The fingertip of a powered prosthetic index needs its metal skeleton. Datum: the middle joint's axis, z toward the tip, −y the palm.
- It straddles the first phalanx, a round tube 12 mm across with a 1.55 mm bush flange on each side, on a 3 mm pin. Pin head and clip want 19 mm over the outside.
- The first phalanx ends in a lid with a dome of 7 mm radius about the joint. Nothing may get caught between the two.
- Two pull bars, 1.5 mm thick, run inside the cheeks. Their pins, 3.14 mm in diameter and 2.05 mm long under the head, turn in the cheeks at y −4, z 7.5 and need 0.15 mm of end float.
- A plastic core, 12 mm across, is glued on from z 13.5 to 36 and will be slotted to suit.

It folds from 12 to 125 degrees. Load: 50 N on the pad at z 26; the bars then pull up to 160 N each. Sweat. 40 a year.

The piece is a fork with a tang, and I mill it from 7075, hard anodised because the bar pins turn directly in it.

Two flanges on 12 mm make 15.1 mm; a gap of 15.2 mm adds the side play. At 19 mm outside each cheek is then 1.9 mm thick, which gives the 2.05 mm pins their float. The bar holes are 3.2 mm.

The fork's crotch lies at z 11. On its back side a deflector, 6 mm wide, reaches down to z 7.2, so it sweeps over the lid's dome with about 0.35 mm of gap and keeps things out from the back. A relief 0.8 mm deep on the palm side of the crotch gives the first phalanx room when the finger is shut.

The palm side can't have such a guard in metal, since the first phalanx swings through there. Left bare, the mouth between crotch and first phalanx would narrow from over 5 mm at 90 degrees to about 0.6 mm at 125, and could nip skin or cloth, so by itself the piece as drawn misses the brief there. Before it is made, the soft parts need two things, which I ask of their designers:
- The silicone cover that grips the core gets a flat lip on the palm side of its rim, at y −6 to −6.5. It is 0.5 mm thick so that it folds back as the finger shuts, and 11 mm wide to pass between the bars, which leave 11.9 mm when their float brings them together. From z 13.5 it reaches 12 mm down. With the finger open that is 3 mm past the end of the first phalanx's tube, so the lip starts outside the tube, rides on it and covers the mouth. The round core couldn't carry a lip so wide: its edges would run into the fork, whose palm side at the crotch lies at y −5.6, just behind the flat lip.
- The silicone sleeve on the first phalanx ends 8 mm short of the joint in a step of 1 mm, where the lip would catch as it folds. On the palm side that step is to run out to nothing over 3 mm more.

The tang is 4 mm thick and runs to z 24 inside the core. At its root it is more than 8 mm deep: 50 N × 12.5 mm bends it there with less than 15 MPa.

The model, in CadQuery:

```python
"""Second phalanx."""

import math
import cadquery as cq

PIN_D = 3
FORK_W, FORK_GAP = 19, 15.2
EAR_R = 2.6
DISTAL_PIVOT = (-4, 7.5)
BAR_PIN_D = 3.2
DISTAL_R, CROTCH_Z, BRIDGE_Z, BRIDGE_Y, SHOULDER_R = 3.5, 11, 13.5, 4, 4
TANG_W, TANG_Z, TANG_R = 4, 22, 2
DEFLECTOR_W, DEFLECTOR_Y, DEFLECTOR_Z = 6, 1.5, 7.2
RELIEF_D, RELIEF_Y, RELIEF_DEPTH = 8, -8, 0.8  # in the crotch's edge, for the tube when the finger is shut


def sin(a):
    return math.sin(math.radians(a))


def cos(a):
    return math.cos(math.radians(a))


def hull(*circles):
    """The outline of a band round these circles (u, v, radius); they are listed anticlockwise, and a corner has radius 0."""
    spans = []
    for (u0, v0, r0), (u1, v1, r1) in zip(circles, (*circles[1:], circles[0])):
        side = math.degrees(math.atan2(v1 - v0, u1 - u0) - math.acos((r0 - r1) / math.hypot(u1 - u0, v1 - v0)))
        spans.append(((u0 + r0 * cos(side), v0 + r0 * sin(side)), (u1 + r1 * cos(side), v1 + r1 * sin(side)), side))
    outline = cq.Workplane("YZ").moveTo(*spans[-1][1])
    for (u, v, r), before, after in zip(circles, (spans[-1], *spans), spans):
        if r:
            mid = before[2] + (after[2] - before[2]) % 360 / 2
            outline = outline.threePointArc((u + r * cos(mid), v + r * sin(mid)), after[0])
        outline = outline.lineTo(*after[1])
    return outline.close()


def distal_profile():
    return hull((0, 0, DISTAL_R), (BRIDGE_Y, BRIDGE_Z, 0), (0, TANG_Z, TANG_R), (*DISTAL_PIVOT, EAR_R))


front = (
    cq.Workplane("XY")
    .box(FORK_W, 20, 2 * BRIDGE_Z)
    .edges("|Y")
    .fillet(SHOULDER_R)
    .union(cq.Workplane("XY").box(TANG_W, 20, 3 * TANG_Z))
)

# The fork's gap, with the deflector left standing in it
deflector = cq.Workplane("XY", origin=(0, DEFLECTOR_Y, DEFLECTOR_Z)).box(
    DEFLECTOR_W, 10, 10, centered=(True, False, False)
)
gap = cq.Workplane("XY", origin=(0, 0, CROTCH_Z)).rect(FORK_GAP, 20).extrude(-20).cut(deflector)

relief = cq.Workplane("XY", origin=(0, RELIEF_Y, CROTCH_Z)).circle(RELIEF_D / 2).extrude(RELIEF_DEPTH)

distal = (
    distal_profile()
    .moveTo(0, 0)
    .circle(PIN_D / 2)
    .moveTo(*DISTAL_PIVOT)
    .circle(BAR_PIN_D / 2)
    .extrude(FORK_W / 2, both=True)
    .intersect(front)
    .cut(gap)
    .cut(relief)
)

result = distal
```
